- It seats a pan-and-tilt camera unit on top of a robot's mast.
- Mast: an upright channel, 15 mm wide and 12 mm deep with 1.5 mm walls, open to the front. Datum: its rear face and its top end.
- Two M3 holes in the mast's back, 3 and 10.2 mm below the top. Their nuts sit inside the channel.
- Camera unit: two feet within a 90 × 30 mm outline, with four M3 holes on 77 × 13 mm, centred 13.5 mm in front of the rear face. The screws come up from below.
- The unit weighs 0.26 kg. The worst push is 20 N rearward, 78 mm above the mast's top.
- One a year.

A flat seat and a flat clamping face at right angles are what an angle already has, so I saw 90 mm from 30 × 15 × 1.5 mm stock in 6063-T6 and drill it. No bending or welding is needed.

The 30 mm leg rests on the mast's end, which carries the weight, and matches the feet's outline. The 15 mm leg hangs behind the mast and takes both screws. With the seat lying on the mast's top, the upper nut has 0.25 mm above its flat. Its screw has 0.2 mm of play in the 3.4 mm holes: if it lies low, the seat is 3.2 mm from the nut's centre, and the corners, at 3.18 mm, just pass. So press the screw up while tightening it; then the nut cannot turn, and needs no spanner.

The 20 N push bends the hanging leg most at the upper screw: 20 × 81 = 1,620 N mm. Spread over the leg's net width of 86.6 mm that is 50 MPa. Near the screw it is higher. It reaches the yield of about 170 MPa if only 25 mm of the width works, so a hard push has to be tested.

CAD program (CadQuery, mm):

```python
"""Platform, drawn upside down: z runs down from the seat's upper face, 1.5 mm above the mast's top,
and y runs forward from the hanging leg's rear face, 1.5 mm behind the mast's. MAST_TOP and the screws' heights count up from the floor."""

import cadquery as cq

M3_CLEAR = 3.4
WALL = 1.5
DECK_Z = 69
END_RAIL_H = 12
MAST_L = 450
MAST_FOOT = DECK_Z - END_RAIL_H
MAST_TOP = MAST_FOOT + MAST_L
MAST_TOP_SCREWS_Z = (504, 496.8)  # the platform keeps the upper nut from turning while its screw is pressed up
PLATFORM_L, PLATFORM_W, PLATFORM_H = 90, 30, 15
PLATFORM_TOP = MAST_TOP + WALL
PAN_BASE_SCREWS = (77, 13)


def angle_section(w, h, wall=WALL):
    """An angle across X: its corner on the axis, legs along Y and Z."""
    return cq.Workplane("YZ").polyline([(0, 0), (w, 0), (w, wall), (wall, wall), (wall, h), (0, h)]).close()


platform = (
    angle_section(PLATFORM_W, PLATFORM_H)
    .extrude(PLATFORM_L / 2, both=True)
    .copyWorkplane(cq.Workplane("XY", origin=(0, PLATFORM_W / 2, 0)))
    .rarray(*PAN_BASE_SCREWS, 2, 2)
    .circle(M3_CLEAR / 2)
    .cutBlind(WALL)
    .copyWorkplane(cq.Workplane("XZ"))
    .pushPoints([(0, PLATFORM_TOP - z) for z in MAST_TOP_SCREWS_Z])
    .circle(M3_CLEAR / 2)
    .cutBlind(-WALL)
)

result = platform
```
